- Closes the back of a 58 W television; keeps fingers from live parts.
- Datum: x centreline, y forward from the cabinet seam, z from table.
- Cabinet rim: 513 wide from z 55 to 475, 458 down to z 10; lip 3 long, set in 2; top wall 3.5.
- Screw bosses: diameter 10, end y −12, x ±246, z 118 and 412.
- Cabinet floor, 3.5 thick: narrows from x ±205 to ±121 at y −240; underside z 10, falling 1:100 rearward; rear feet under it, diameter 24, at x ±96, y −222.
- Circuit board, 1.6 thick: rear edge y −240, underside z 19.9; needs holding.
- 21-pin socket: x 37, z 62.5, mouth y −244. Aerial socket, diameter 11: x −30, z 67.5.
- Neck board: to y −286, z 265.
- Flyback transformer, on the circuit board: x −76, y −198. Picture tube's anode, 26 kV: x 0, y −12, z 417.
- Silent cooling; slots at most 3.5 wide.
- 50 N on the cabinet's top or 20 N pulling its floor opens no gap over 5.
- 200,000 yearly; no lifters.

Every feature follows one mould pull, rearward. The cover is injection-moulded in HIPS with 3 mm walls, and all its outer walls narrow toward the back.

Hot air leaves by 34 roof slots, 2.5 to 3 mm wide at a pitch of 7. They run out over the back edge, so the cavity forms them without slides. Two ties under the roof support the bars between them. Louvres in the lower tub let air in.

Coned sockets find the four bosses before the lip meets its rebate. Screw heads sit in side pockets.

Six forks grip the board's rear edge and prop it from the cabinet's floor. Two hooks, 16 mm wide, reach about 11 mm under that floor against the 20 N pull. Two ribs reach 8 mm under the cabinet's top, so that roof and top sink together under 50 N. Both gaps still need testing.

The back stands at y −318, 29 mm clear of the neck board inside.

The part in build123d (millimetres):

```python
"""Rear cover."""

import math
from functools import cache
from build123d import *

WIDTH, HEIGHT, CABINET_WALL, COVER_WALL = 513, 475, 3.5, 3
FRAME_Z = 55
FRAME_R = 10
PLINTH_W, PLINTH_Z, PLINTH_R = 458, 10, 7
DRAFT, LONG_DRAFT, PIN_DRAFT = 1 / 50, 1 / 100, 0.009
LIP_IN, LIP_H, LIP_PLAY, PLAY = 2, 3, 0.6, 0.2  # half lap at the seam, with room for the two mouldings' shrinkage
AXIS_Z = (FRAME_Z + HEIGHT) / 2
BOSS_X, BOSS_DZ, BOSS_D, BOSS_OUT = 246, 147, 10, 12
BOSS_PLAY = 0.4
COVER_SCREWS = [(sx * BOSS_X, AXIS_Z + sz * BOSS_DZ) for sx in (-1, 1) for sz in (-1, 1)]
BACK_Y, BACK_BOW_R, BACK_CORNER_R = -318, 720, 18
SIDE = [(268, 20), (229, -88), (196, -155), (140, -330)]  # half width and y at each turn of the flank
TUB_SIDE = [(238, 20), (209, -68), (175, -125), (108, -310)]
FLANK_R, ROOF_EDGE_R, BELLY_EDGE_R, TUB_CORNER_R = 120, 8, 6, 18
ROOF_Y, ROOF_BOW_R, ROOF_ANGLE = -30, 2400, 21  # crease where the roof starts to fall
BELLY_Y, BELLY_ANGLE = -20, 23
TUB_Y, TUB_LEAN, SKIRT_Z, SKIRT_STEP = -263, 7, 54, 1
SLOT_W, SLOT_PITCH, SLOT_TAPER = 2.5, 7, 3
ROOF_SLOTS, ROOF_SLOT_Y, ROOF_SLOT_Z, ROOF_RIBS = 34, -128, 328, (-185, -245)
LOUVRES, LOUVRE_Z, LOUVRE_Y = 9, 59, -165
RECESS_X, RECESS_Z, RECESS_W, RECESS_H, RECESS_Y = 22, 73, 128, 84, -244
POCKET_X, POCKET_H = 240.5, 18
SEAM_RIB_X, SEAM_RIB_H, SEAM_RIB_TIP, SEAM_RIB_END, SEAM_RIB_PLAY = 50, 13, 8, -60, 1.5  # under the cabinet's top
TONGUE = [(205, 0), (121, -240)]  # half width and y of the floor's tongue
TOE_X, TONGUE_GAP, FORK_TIP, FORK_LEAD = 100, 0.6, -203, 3
HOOK_X, HOOK_W, HOOK_L, HOOK_T, HOOK_LEAD = 70, 16, 12, 3, 2  # under the tongue's end, between the rear feet
BOARD_REAR = -240
BOARD_T = 1.6
BOARD_Z = 22.3
BOARD_PLAY, END_PLAY = 0.3, 0.4  # in the guides, and behind the board when it stands on its stops
FALL = Rot(math.degrees(math.atan(LONG_DRAFT)), 0, 0)
BOARD_AT = Pos(0, 0, BOARD_Z) * FALL
DECK = BOARD_AT * Pos(0, 0, BOARD_T)
SCART_X, SCART_H = 37, 41  # heights count from the board
SCART_FOOT_W = 50
AERIAL_X = -30
AERIAL_H = 46
FLYBACK = (-76, -198)
FORKS = (-TOE_X, FLYBACK[0], AERIAL_X + 13, SCART_X - SCART_FOOT_W / 2 - 4, SCART_X + SCART_FOOT_W / 2 + 4, TOE_X)
LOW = (Align.CENTER, Align.CENTER, Align.MIN)


def tan(degrees):
    return math.tan(math.radians(degrees))


def across(y):
    """The plane at y whose sketches read x and z; it extrudes to the rear."""
    return Plane.XZ.offset(-y)


def drafted(x, z, width, height, radius, y_from, y_to, draft):
    """A rounded block along y, of the given size at y_from, that narrows by draft on every side."""
    with BuildPart() as block:
        for y, less in ((y_from, 0), (y_to, abs(y_to - y_from) * draft)):
            with BuildSketch(across(y)), Locations((x, z)):
                RectangleRounded(width - 2 * less, height - 2 * less, max(radius - less, 0.3))
        loft(ruled=True)
    return block.part


def frame_block(inset, y_to, draft):
    return drafted(0, AXIS_Z, WIDTH - 2 * inset, HEIGHT - FRAME_Z - 2 * inset, FRAME_R - inset, 0, y_to, draft)


def plinth_block(inset, y_to, height):
    return drafted(0, PLINTH_Z + height / 2, PLINTH_W - 2 * inset, height - 2 * inset, PLINTH_R - inset, 0, y_to, LONG_DRAFT)


def rim(inset):
    """The outline of the seam."""
    with BuildSketch() as outline:
        with Locations((0, AXIS_Z)):
            RectangleRounded(WIDTH - 2 * inset, HEIGHT - FRAME_Z - 2 * inset, FRAME_R - inset)
        with Locations((0, FRAME_Z)):
            RectangleRounded(PLINTH_W - 2 * inset, 2 * (FRAME_Z - PLINTH_Z - inset), PLINTH_R - inset)
    return outline.sketch


def both_sides(half):
    return [*half, *((-x, y) for x, y in reversed(half))]


def on_deck(x, y, z=0):
    """Where a point over the main board lies in the set."""
    return (DECK * Pos(x, y, z)).position


def flank_plan(turns, inset):
    """The plan of the cover's waisted flanks."""
    with BuildSketch() as plan:
        Polygon(*both_sides(turns)[::-1], align=None)
        fillet(plan.vertices().filter_by_position(Axis.Y, turns[2][1] - 1, turns[1][1] + 1), FLANK_R)
        if inset:
            offset(amount=-inset, kind=Kind.INTERSECTION)
    return plan.sketch


def on_roof(y, below=0):
    """Radius and height of the roof's cone on the centre line at y."""
    return ROOF_BOW_R + ROOF_Y - y, HEIGHT + (y - ROOF_Y) * tan(ROOF_ANGLE) - below / math.cos(math.radians(ROOF_ANGLE))


def round_roof(points, degrees):
    """A section of radii and heights, swept along the roof's bow."""
    with BuildPart() as ring:
        with BuildSketch(Plane.XZ.rotated((0, 0, -90 - degrees / 2))):
            Polygon(*points, align=None)
        revolve(revolution_arc=degrees)
    return Pos(0, ROOF_BOW_R + ROOF_Y) * ring.part


def tub(inset):
    with BuildPart() as part:
        with BuildSketch():
            add(flank_plan(TUB_SIDE, inset))
        extrude(amount=AXIS_Z)
        split(bisect_by=Plane((0, TUB_Y, PLINTH_Z), z_dir=(0, 1, tan(TUB_LEAN))).offset(inset))
        fillet(part.faces().sort_by(Axis.Y)[0].edges().sort_by(SortBy.LENGTH).filter_by(lambda e: abs(e.center().X) > 1), TUB_CORNER_R - inset)
    return part.part


def recess(more):
    return drafted(RECESS_X, RECESS_Z, RECESS_W + 2 * more, RECESS_H + 2 * more, 1.5 + more, RECESS_Y + more, BACK_Y + 25, -tan(3))


def pocket(x, z, more):
    return drafted(math.copysign(POCKET_X + 20, x), z, 40 + 2 * more, POCKET_H + 2 * more, 4 + more, -BOSS_OUT - COVER_WALL + more, -80, -DRAFT)


@cache
def cover_body(inset):
    """The rear cover as a solid, inset from its skin."""
    with BuildPart() as hood:
        with BuildSketch() as plan:
            add(flank_plan(SIDE, inset))
            with Locations((0, BACK_Y + BACK_BOW_R)):
                Circle(BACK_BOW_R - inset, mode=Mode.INTERSECT)
            fillet(plan.vertices().group_by(Axis.Y)[0], BACK_CORNER_R - inset)
        extrude(amount=HEIGHT + 50)
        front, rear = on_roof(60, inset), on_roof(-360, inset)
        add(round_roof([front, (front[0], -50), (rear[0], -50), rear], 16), mode=Mode.INTERSECT)
        split(bisect_by=Plane((0, BELLY_Y, FRAME_Z), z_dir=(0, tan(BELLY_ANGLE), 1)).offset(inset))
        for end, radius in ((-1, ROOF_EDGE_R), (0, BELLY_EDGE_R)):
            fillet([e for e in hood.faces().sort_by(Axis.Z)[end].edges() if e.center().Y < 5], radius - inset)
        add(frame_block(inset, BACK_Y - 5, DRAFT), mode=Mode.INTERSECT)
    with BuildPart() as base:
        add(tub(inset))
        split(bisect_by=Plane((0, 0, SKIRT_Z - inset), z_dir=(0, LONG_DRAFT, -1)))
        add(tub(inset + SKIRT_STEP))
        add(plinth_block(inset, BACK_Y, AXIS_Z - 40), mode=Mode.INTERSECT)
    with BuildPart() as body:
        add([hood.part, base.part])
        add([recess(inset), *(pocket(x, z, inset) for x, z in COVER_SCREWS)], mode=Mode.SUBTRACT)
    return body.part


def vee_slot(plane, length, depth):
    """A slot that runs along the plane's normal, from depth under its origin, and widens upward."""
    with BuildPart() as slot:
        with BuildSketch(plane), Locations((0, -depth)):
            flare = 2 * depth * tan(SLOT_TAPER)
            Polygon((-SLOT_W / 2, 0), (SLOT_W / 2, 0), (SLOT_W / 2 + flare, 2 * depth), (-SLOT_W / 2 - flare, 2 * depth), align=None)
        extrude(amount=length)
    return slot.part


@cache
def cover_vents():
    """Roof slots and louvres; all run out to the rear, so that the cavity forms them."""
    with BuildPart() as roof_slot:
        add(vee_slot(Plane((0, ROOF_SLOT_Y, on_roof(ROOF_SLOT_Y)[1]), x_dir=(1, 0, 0), z_dir=(0, -1, -tan(ROOF_ANGLE))), 220, 5))
        with Locations((0, BACK_Y + 5, ROOF_SLOT_Z)):
            Box(SLOT_W, 20, 38, align=LOW)
    vents = [Pos((k - (ROOF_SLOTS - 1) / 2) * SLOT_PITCH, 0) * roof_slot.part for k in range(ROOF_SLOTS)]
    turn, end = Vector(TUB_SIDE[2]), Vector(TUB_SIDE[3])
    start = turn + (end - turn) * ((LOUVRE_Y - turn.Y) / (end.Y - turn.Y))
    louvre = vee_slot(Plane(start, x_dir=(0, 0, -1), z_dir=end - turn), 150, 5)
    for z in (LOUVRE_Z + k * SLOT_PITCH for k in range(LOUVRES)):
        vents += [Pos(0, 0, z) * louvre, Pos(0, 0, z) * louvre.mirror(Plane.YZ)]
        for x_from, x_to in ((-110, RECESS_X - RECESS_W / 2 - 6), (RECESS_X + RECESS_W / 2 + 6, 110)):
            y = TUB_Y - (z - PLINTH_Z) * tan(TUB_LEAN)
            vents.append(drafted((x_from + x_to) / 2, z, x_to - x_from, SLOT_W, 0.5, y + 5, y - 1, -tan(SLOT_TAPER)))
    return vents


def tongue_gap():
    """The opening in the cover's floor that the cabinet's tongue fills."""
    with BuildPart() as gap:
        with BuildSketch():
            Polygon(*both_sides(TONGUE)[::-1], align=None)
            offset(amount=TONGUE_GAP, kind=Kind.INTERSECTION)
        extrude(amount=PLINTH_Z + 7)
    return gap.part


def scart_outline(more):
    """The keyed mouth of a 21-pin socket, EN 50049."""
    with BuildSketch() as mouth:
        Polygon((-26, 8.5), (-21, -8.5), (26, -8.5), (26, 8.5), align=None)
        offset(amount=more)
    return mouth.sketch


def fork():
    """It holds the board's rear edge; its long lower jaw rides on the tongue and props the board."""
    end, edge = TONGUE[-1][1] - TONGUE_GAP, on_deck(0, BOARD_REAR, -BOARD_T)
    sole, seat, ramp = PLINTH_Z + CABINET_WALL + end * LONG_DRAFT, edge.Y - END_PLAY, FORK_TIP - 6
    over = edge.Z + BOARD_T + BOARD_PLAY
    with BuildPart() as rib:
        with BuildSketch(Plane.YZ):
            Polygon((TUB_Y, sole + 3), (end, sole + 3), (end, sole), (ramp, sole + (ramp - end) * LONG_DRAFT), (FORK_TIP, sole + FORK_LEAD),
                    (FORK_TIP, edge.Z - FORK_LEAD), (ramp, edge.Z - (ramp - seat) * PIN_DRAFT), (seat, edge.Z),
                    (seat, over), (seat + 3, over + 0.05), (seat + 10, over + FORK_LEAD), (seat + 10, over + 6.5), (TUB_Y, over + 7), align=None)
        extrude(amount=2, both=True)
        add(drafted(0, BOARD_Z, 1.4, 40, 0.3, FORK_TIP, TUB_Y, -PIN_DRAFT), mode=Mode.INTERSECT)
    return rib.part


def hook():
    """It reaches under the tongue's end, so that the floor cannot be pulled away from the board's live underside."""
    end = TONGUE[-1][1] - TONGUE_GAP
    seat, floor = PLINTH_Z + end * LONG_DRAFT - PLAY, PLINTH_Z - end * LONG_DRAFT + 1
    root, tip, under = end - HOOK_T, end + HOOK_L, seat - HOOK_T
    with BuildPart() as lug:
        with BuildSketch(Plane.YZ):
            Polygon((root, floor), (root + 0.5, under + 0.1), (end, under), (tip, under + 0.2), (tip, seat - HOOK_LEAD),
                    (end + HOOK_L / 2, seat - 0.1), (end, seat), (end, floor), align=None)
        extrude(amount=HOOK_W / 2, both=True)
        with BuildSketch():
            Polygon(*both_sides([(HOOK_W / 2 - 0.1, root), (HOOK_W / 2, end), (HOOK_W / 2 - 0.3, tip)]), align=None)
        extrude(amount=floor, mode=Mode.INTERSECT)
    return lug.part


def seam_rib():
    """It reaches from the roof under the cabinet's top, so that a push there cannot open the seam over the anode."""
    root, seat, heel = -LIP_H - PLAY, HEIGHT - CABINET_WALL - SEAM_RIB_PLAY, HEIGHT - SEAM_RIB_H
    with BuildPart() as rib:
        with BuildSketch(Plane.YZ):
            Polygon((SEAM_RIB_END, heel - 1), (SEAM_RIB_TIP, heel), (SEAM_RIB_TIP, seat - FORK_LEAD), (0, seat - 0.1), (root, seat), (root, HEIGHT - 2),
                    *((y, on_roof(y, COVER_WALL - 1)[1]) for y in (ROOF_Y, SEAM_RIB_END)), align=None)
        extrude(amount=2, both=True)
        add(drafted(0, HEIGHT, 1.2, 40, 0.3, SEAM_RIB_TIP, SEAM_RIB_END, -PIN_DRAFT), mode=Mode.INTERSECT)
    return rib.part


def boss_socket():
    """A coned ring that centres the cover on a boss before the lip meets."""
    bore, mouth = BOSS_D / 2 + BOSS_PLAY, -LIP_H - 0.5
    return turned([(bore - 0.1, -BOSS_OUT - 1), (bore + 2.6, -BOSS_OUT - 1), (bore + 2.5, mouth), (bore + 1.6, mouth), (bore, mouth - 3)])


def socket_mouths():
    """The windows for the 21-pin and aerial sockets, chamfered on the inside."""
    steps = ((RECESS_Y + COVER_WALL, 3.8), (RECESS_Y + 1.2, 2), (RECESS_Y, 1.95))  # y and room round the mouth
    with BuildPart() as mouths:
        for y, more in steps:
            with BuildSketch(across(y)), Locations((SCART_X, on_deck(0, RECESS_Y, SCART_H).Z)):
                add(scart_outline(more))
        loft(ruled=True)
        for y, more in steps:
            with BuildSketch(across(y)), Locations((AERIAL_X, on_deck(0, RECESS_Y, AERIAL_H).Z)):
                Circle(4.5 + more)
        loft(ruled=True)
    return mouths.part


@cache
def make_rear_cover():
    with BuildPart() as cover:
        add(cover_body(0))
        add(cover_body(COVER_WALL), mode=Mode.SUBTRACT)
        with BuildSketch(across(0)):  # rebate for the cabinet's lip
            add(rim(LIP_IN - LIP_PLAY))
        extrude(amount=LIP_H + PLAY, mode=Mode.SUBTRACT)
        add([tongue_gap(), *cover_vents()], mode=Mode.SUBTRACT)
        for y in ROOF_RIBS:  # ties under the roof's bars
            radius, z = on_roof(y, COVER_WALL)
            add(round_roof([(radius, z), (radius, z + 1), (radius - 9, z + 3.6), (radius - 9, z + 0.2)], 5.6))
        end = TONGUE[-1][1] - TONGUE_GAP
        sole = PLINTH_Z + CABINET_WALL + end * LONG_DRAFT
        add([Pos(x, 0) * fork() for x in FORKS])
        for side in (-1, 1):
            add([Pos(side * HOOK_X, 0) * hook(), Pos(side * SEAM_RIB_X, 0) * seam_rib()])
        for side in (-1, 1):  # toes rest on the tongue over the rear feet
            for reach in (BOARD_REAR + 6, end - 14):
                add(drafted(side * TOE_X, sole + 2, 6, 4, 0.5, end, reach, 0.1))
        add([Pos(x, 0, z) * boss_socket() for x, z in COVER_SCREWS])
        add(socket_mouths(), mode=Mode.SUBTRACT)
        with BuildSketch(across(-BOSS_OUT)), Locations(*COVER_SCREWS):
            Circle(2.5)
        extrude(amount=COVER_WALL, mode=Mode.SUBTRACT)
    return cover.part


def turned(profile, degrees=360):
    """A section of radii and y, turned about the y axis."""
    with BuildPart() as part:
        with BuildSketch():
            Polygon(*profile, align=None)
        revolve(axis=Axis.Y, revolution_arc=degrees)
    return part.part


result = make_rear_cover()
```
